The body of a hand pipette, 30,000 a year, hangs by a hook on the index finger while the thumb pushes down its axis with up to 35 N; it may be 27 mm thick and is wiped with 70% ethanol. Heights from the foot: a tip cone screws in by M24×1 to 13.5 mm and seats at 15.5; a counter with 14.9 mm wheels, and pinions 9.8 mm off axis, is sprung upward between 29.4 and 58.6 behind a 10.6 × 25.6 mm window at 43.8; a nut slides 16.3 mm without turning, up to a stop at 96.5; an 8 mm shaft passes on through a 17 mm spring standing at 99, under an M20×1 nut at 116.3 to 122. Opposite the hook, 15.1 mm off axis, a 10 mm wide ejector pusher slides 8 mm under 30 N over a spring standing at 72, and a soft grip is overmoulded from 45 to 113 below the hook.

Most of the brief is a column of parts on one axis, so the handle is a stepped tube with a hook and a side channel, injection moulded in one piece. Polypropylene is light and stands ethanol. A core enters from each end; the bore therefore has 0.5° of draft, from 21.8 mm at the cone's seat to 20.4 mm at the upper stop.

That stop is a 2.5 mm floor. Its underside meets the nut, its top carries the spring, and a 9 mm hole passes the shaft. Three ribs keep the nut from turning, and their lower ends stop the counter at 58.6 mm. Below 70 mm the bore opens into a keyhole for pinions and pusher. The pusher's spring stands on a 2 mm shelf.

Flats 26.6 mm apart keep within the thickness and leave 13.3 − 10.9 = 2.4 mm of wall beside the bore. A dish in the top thins the root of the 19 mm wide hook, which would otherwise sink as it cools. The M24 thread is tapped after moulding.

The part in CadQuery (millimetres):

```python
"""Handle."""

import cadquery as cq
import math

DRAFT = 0.5
PLAY = 0.2
LEAN = math.tan(math.radians(DRAFT))
BARREL_R, FLAT_X, TOP_Z, TOP_SLOPE = 14, 4.6, 124, 9
FLAT_Y, FACET, HOOK_W = 13.3, 21, 19  # depths and the channel's wedge angle
CHANNEL_Z, BACK_X = 104, (19, 20.3)  # the channel's back at the foot and at its top
HOOK_BROW_X, HOOK_BLEND, HOOK_BACK = -25, 6, [(-35.3, 122.9), (-39.4, 113.5)]
HOOK_MIDDLE = [(-37.9, 113), (-34.5, 120.7), (-30, 124), (-25, 125), (-19.5, 123.5), (-15.5, 119), (-13.6, 112)]
HOOK_SIDE = [(-38.2, 113), (-34.7, 121), (-30, 124.4), (-25, 125.5), (-19, 124.6), (-13, 121.3), (-9.4, 116.5)]
GRIP_Z = 79
GRIP_L = 69
GRIP_EDGE_X = -6
GRIP_SINK = 0.8
WINDOW_Z, PANE, OPENING = 43.8, (10.6, 25.6), (6.4, 24)
PANE_T = 1.2
CONE_THREAD, FINE, TAP_Z, CONE_SEAT_Z, BORE_R = 24, 1, 13.5, 15.5, 10.9  # M24x1
KEYHOLE = [(4, 9.7), (17.4, 5.4)]  # room for pinions and pusher
CORE_X, CORE_PIN, CORE_PIN_H = 10.2, [(7.2, 7.7), (9.9, 3.8), (9.9, 6.8)], 6  # core-outs beside the pusher's pocket
FLOOR_Z, FLOOR_T = 96.5, 2.5  # the upper stop
RIB_R, RIB_W, RIB_ANGLES = 8.6, 1.8, (90, 180, 270)
POCKET_X, POCKET_W, POCKET_Z, SHELF_T = (11.5, 18.9), 10.9, 72, 2
CAL_THREAD = 20
CAL_Z = 116.3
CAL_H = 5.7
CAL_SPARE = 1.5
PASS_D = 9
DIGIT = 6.4
WHEELS = 3
WHEEL_Z = 31.2
PLATE_T = 1.8
LID_Z = WHEEL_Z + (WHEELS + 1) * DIGIT
RIB_Z = LID_Z + PLATE_T
LATCH_Z = 47
LATCH_W = 4
LATCH_TIP_Y = 11.3
LATCH_H = 3
PILOT_R = (CONE_THREAD - FINE - PLAY) / 2
BLADE_X = (13.6, 16.6)
BLADE_W = 9.4
SPRING_X = sum(BLADE_X) / 2
PANE_FACE = cq.Plane((0, -FLAT_Y, WINDOW_Z), (1, 0, 0), (0, 1, -LEAN))  # parallel to the bore, so that both legs of the window grip


def both_sides(points):
    """The points and their mirror images across the first axis."""
    return [*((u, -v) for u, v in points), *points[::-1]]


def bore_r(z):
    return BORE_R - (z - CONE_SEAT_Z) * LEAN


def flared_box(x, z, length, width, height):
    """A box standing at (x, 0, z) whose four walls lean outward by the draft."""
    grow = 2 * height * LEAN
    return (
        cq.Workplane(origin=(x, 0, z))
        .rect(length, width)
        .workplane(offset=height)
        .rect(length + grow, width + grow)
        .loft(ruled=True)
    )


def skyline():
    """Side view of the handle's sloping top and the back of its hook."""
    slope, far = math.tan(math.radians(TOP_SLOPE)), BACK_X[1] + 10
    return (
        cq.Workplane("XZ")
        .moveTo(far, TOP_Z - far * slope)
        .lineTo(HOOK_BROW_X, TOP_Z - HOOK_BROW_X * slope)
        .tangentArcPoint(HOOK_BACK[0], relative=False)
        .tangentArcPoint(HOOK_BACK[1], relative=False)
        .lineTo(HOOK_BACK[1][0], 0)
        .lineTo(far, 0)
        .close()
        .extrude(2 * FLAT_Y, both=True)
    )


def pusher_room():
    """What is cut from the barrel above the channel, behind the pusher."""
    return flared_box(POCKET_X[0] + 15, CHANNEL_Z, 30, 80, 30)


def grip_lens():
    """The lens that bounds the grip, seen from the side, with draft toward both flats."""
    sag = BARREL_R + GRIP_EDGE_X
    r = (GRIP_L**2 / 4 + sag**2) / (2 * sag)
    depth = BARREL_R + 1
    rim = r - 0.2 + depth * math.tan(math.radians(1))
    return (
        cq.Workplane("XY", origin=(GRIP_EDGE_X - r, 0, GRIP_Z))
        .polyline([(0, -depth), (rim, -depth), (r - 0.2, 0), (rim, depth), (0, depth)])
        .close()
        .revolve(360, (0, 0, 0), (0, 1, 0))
        .cut(cq.Workplane().circle(BARREL_R - GRIP_SINK).extrude(TOP_Z))
    )


def channel_section(back):
    """Cross-section of the ejector channel, with its back at the given x."""
    x, y = back - 0.5, FLAT_Y - (back - 0.5 - FLAT_X) * math.tan(math.radians(FACET))
    return (
        cq.Sketch()
        .segment((x, y), (FLAT_X, FLAT_Y))
        .segment((FLAT_X, FLAT_Y), (0, FLAT_Y))
        .segment((0, FLAT_Y), (0, -FLAT_Y))
        .segment((0, -FLAT_Y), (FLAT_X, -FLAT_Y))
        .segment((FLAT_X, -FLAT_Y), (x, -y))
        .arc((x, -y), (back, 0), (x, y))
        .assemble()
        .vertices(">X")
        .fillet(2)
    )


def hook_section(under, high):
    """Side view of the finger hook's stock above the curve of its underside."""
    start, end = under[0], under[-1]
    return (
        cq.Sketch()
        .spline(under)
        .segment(end, (-5, end[1]))
        .segment((-5, end[1]), (-5, high))
        .segment((-5, high), (-45, high))
        .segment((-45, high), (-45, start[1]))
        .segment((-45, start[1]), start)
        .assemble()
    )


def handle_form():
    """The handle's outside: finger hook, barrel with two flats, ejector channel."""
    high = TOP_Z + 8
    channel = (
        cq.Workplane()
        .placeSketch(
            channel_section(BACK_X[0]),
            channel_section(BACK_X[1]).moved(cq.Location(cq.Vector(0, 0, CHANNEL_Z))),
        )
        .loft()
    )
    channel = (
        channel.faces(">Z")
        .edges()
        .filter(lambda e: e.Center().x > POCKET_X[0] - 2)
        .fillet(0.7)
    )

    side = hook_section(HOOK_SIDE, high)
    hook = (
        cq.Workplane("XZ")
        .placeSketch(
            side.moved(cq.Location(cq.Vector(0, 0, -HOOK_W / 2))),
            hook_section(HOOK_MIDDLE, high),
            side.moved(cq.Location(cq.Vector(0, 0, HOOK_W / 2))),
        )
        .loft()
    )
    # rounds the hook's tip
    tip = cq.Workplane("YZ", origin=(HOOK_BROW_X, 0, HOOK_BACK[1][1] + 20))
    rounded = tip.rect(HOOK_W + 1, 40).extrude(-30).edges("|X").fillet(7)
    hook = hook.cut(tip.rect(50, 50).extrude(-30).cut(rounded))

    barrel = (
        cq.Workplane()
        .circle(BARREL_R)
        .extrude(high)
        .intersect(cq.Workplane().box(3 * BARREL_R, 2 * FLAT_Y, high, centered=(True, True, False)))
    )

    def at_root(edge):
        c = edge.Center()
        return -BARREL_R - 1 <= c.x <= -HOOK_W / 2 and CHANNEL_Z <= c.z <= TOP_Z

    return (
        channel.union(hook)
        .union(barrel)
        .cut(pusher_room())
        .intersect(skyline())
        .edges()
        .filter(at_root)
        .fillet(HOOK_BLEND)
    )


def handle_bore():
    """The room that opens at the foot: keyhole with its core-outs, the cone's seat, the bore and three guide ribs."""
    shelf, seat = POCKET_Z - SHELF_T, PILOT_R + 0.05
    keyhole = cq.Workplane().polyline(both_sides(KEYHOLE)).close().extrude(FLOOR_Z, taper=DRAFT)
    keyhole = keyhole.cut(flared_box(CORE_X + 10, shelf, 20, 30, FLOOR_Z - shelf))
    pin = (
        cq.Workplane(origin=(0, 0, FLOOR_Z))
        .polyline(CORE_PIN)
        .close()
        .extrude(CORE_PIN_H, taper=DRAFT)
    )
    bore = (
        cq.Workplane("XZ")
        .polyline([(0, 0), (seat + CONE_SEAT_Z * LEAN, 0), (seat, CONE_SEAT_Z), (BORE_R, CONE_SEAT_Z),
                   (bore_r(FLOOR_Z), FLOOR_Z), (0, FLOOR_Z)])
        .close()
        .revolve(360, (0, 0, 0), (0, 1, 0))
    )
    room = keyhole.union(pin).union(pin.mirror("XZ")).union(bore)
    rib = flared_box(RIB_R + 2, RIB_Z, 4, RIB_W, FLOOR_Z - RIB_Z)
    for angle in RIB_ANGLES:
        room = room.cut(rib.rotate((0, 0, 0), (0, 0, 1), angle))
    return room


def handle_dish():
    """A shallow dish beside the calibration nut, which cores out the hook's root."""
    return (
        cq.Workplane(origin=(-3, 0, CAL_Z + CAL_H))
        .ellipse(9, 8)
        .workplane(offset=TOP_Z + 4 - CAL_Z - CAL_H)
        .center(-5, 0)
        .ellipse(14, 9)
        .loft()
    )


def latch_pocket():
    """A blind pocket in the rear wall, opposite the window, for the counter's catch."""
    return cq.Workplane(origin=(0, -FLAT_Y, LATCH_Z - PLAY)).box(
        LATCH_W + 1, LATCH_TIP_Y + FLAT_Y + PLAY, LATCH_H + 1, centered=(True, False, False)
    )


tapped = True

r, hole, floor, seat = CAL_THREAD / 2, PASS_D / 2, FLOOR_Z + FLOOR_T, CAL_Z - CAL_SPARE
grip = grip_lens().intersect(cq.Workplane().circle(BARREL_R + 1).extrude(GRIP_Z + GRIP_L / 2))
handle = handle_form().cut(grip).cut(handle_bore()).cut(latch_pocket())
if tapped:  # the cone's thread
    handle = handle.cut(cq.Workplane().circle(CONE_THREAD / 2).extrude(TAP_Z))

# calibration chamber over the upper stop
chamber = (
    cq.Workplane("XZ")
    .polyline([(0, FLOOR_Z), (hole, FLOOR_Z), (hole, floor), (r - 0.75, floor), (r - 0.55, seat),
               (r, seat), (r, TOP_Z + 5), (0, TOP_Z + 5)])
    .close()
    .revolve(360, (0, 0, 0), (0, 1, 0))
    .edges(cq.selectors.RadiusNthSelector(1))
    .fillet(0.6)
)
handle = handle.cut(chamber).cut(handle_dish())

# the pusher's pocket, and the slot for its blade in the spring's shelf
pocket = (
    cq.Workplane(origin=(sum(POCKET_X) / 2, 0, CHANNEL_Z))
    .rect(POCKET_X[1] - POCKET_X[0], POCKET_W)
    .extrude(POCKET_Z - CHANNEL_Z, taper=DRAFT)
)
slot = cq.Workplane(origin=(SPRING_X, 0, POCKET_Z - SHELF_T)).box(
    BLADE_X[1] - BLADE_X[0] + 0.3, BLADE_W + 2 * PLAY, SHELF_T, centered=(True, True, False)
)
handle = handle.cut(pocket).cut(slot)

# the window's recess and opening
recess = cq.Workplane(PANE_FACE).workplane(offset=PANE_T).rect(PANE[0] + PLAY, PANE[1] + PLAY).extrude(-2)
opening = cq.Workplane("XZ", origin=(0, -FLAT_Y, WINDOW_Z)).rect(*OPENING).extrude(-4)
handle = handle.cut(recess).cut(opening)

result = handle
```
